A user in gloves takes an ion trap apart for cleaning and puts it back with the same clamp force, without a torque tool. Three nuts do the clamping. Heights are from the stud's tip, z = 0.

- Stud: M3, threaded from z = -9 to -1.5, then a 2.2 mm point with a flat cut 0.5 mm deep into one side at its tip, to let gas past.
- Spring: 6.4 mm outside, 4.4 mm inside, 13.2 mm free. It stands on a bushing at z = -4.7 and must end up 11 mm long, giving 25 N. It needs guiding.
- Bushing: mouth 4.4 mm wide and 3 mm deep, open at z = -4.7.
- The nut should catch the thread before it has to squeeze the spring.
- High vacuum: no lubricant, no trapped gas, 250 °C.
- Room above: up to z = 24.
- 900 a year.

A positive stop replaces the torque tool. The nut's hole is 6.3 mm deep with a flat floor, and when the floor meets the stud's tip the spring is 11 mm long.

The thread sits at the end of a long shank, 4.2 x 12.6 mm. The shank guides the spring and reaches 1.6 mm into the bushing's mouth. It also starts the thread early: when the head first touches the free spring, over 2 mm is already engaged. Tapping goes 5.5 mm deep, past the end of the stud's thread, so nothing binds before the stop.

The head is 9.9 mm across and 6.2 mm high, with a straight cut knurl for gloved fingers. A 1.4 mm hole through it vents the thread. At the stop the stud's point covers this hole except at its side flat, which leaves a gap 0.1 mm wide at the hole's edge.

The nut is turned from 304. Dry stainless threads seize, so it gets 2 µm of gold.

The part in build123d (millimetres):

```python
"""Thumb nut. The face that bears on the spring lies on z = 0."""

from build123d import *

M3 = 3
FLANGE_T = 16.5
HOLE_EDGE = 0.2
PEDESTAL_H = 0.8
CAP_T = 14.2
RIM_T = 4.6
REGISTER_DEPTH = 1
SPACER_H = 13.5
STUD_L = 71
STUD_IN = 6.3
BUSH_H = 6
BUSH_SEAT_DEPTH = 4
SPRING_L = 11
NUT_D, NUT_H, NUT_EDGE, NUT_VENT_D, SHANK_D = 9.9, 6.2, 0.8, 1.4, 4.2
KNURLS, KNURL_DEPTH = 31, 0.7  # hobbed, and so deeper than a rolled knurl
PIN_OUT = 20
FACE_Z = PIN_OUT + FLANGE_T
PEDESTAL_Z = FACE_Z + PEDESTAL_H
STACK_Z = PEDESTAL_Z + BUSH_H - BUSH_SEAT_DEPTH
WEB_T = RIM_T - 2 * REGISTER_DEPTH
CAP_TO_CENTRE = CAP_T - REGISTER_DEPTH + SPACER_H + WEB_T / 2
CENTRE_Z = STACK_Z + CAP_TO_CENTRE
TOP_Z = CENTRE_Z + CAP_TO_CENTRE
SPRING_Z = TOP_Z + BUSH_H - BUSH_SEAT_DEPTH
NUT_Z = SPRING_Z + SPRING_L
STUD_Z = PEDESTAL_Z - STUD_IN
SHANK_L = NUT_Z + STUD_IN - STUD_Z - STUD_L
ON_BASE = (Align.CENTER, Align.CENTER, Align.MIN)

with BuildPart() as nut:
    Cylinder(NUT_D / 2, NUT_H, align=ON_BASE)
    chamfer(nut.edges().filter_by(GeomType.CIRCLE), NUT_EDGE)
    with BuildSketch():
        with PolarLocations(NUT_D / 2, KNURLS):
            RegularPolygon(KNURL_DEPTH, 3, rotation=180)
    extrude(amount=NUT_H, mode=Mode.SUBTRACT)
    with BuildSketch():
        Circle(SHANK_D / 2)
    extrude(amount=-SHANK_L)
    with Locations(Pos(Z=-SHANK_L) * Rot(X=180)):
        CounterBoreHole(NUT_VENT_D / 2, M3 / 2, STUD_IN)
    chamfer(nut.faces().sort_by(Axis.Z)[-1].inner_wires()[0].edges(), HOLE_EDGE)

result = nut.part
```
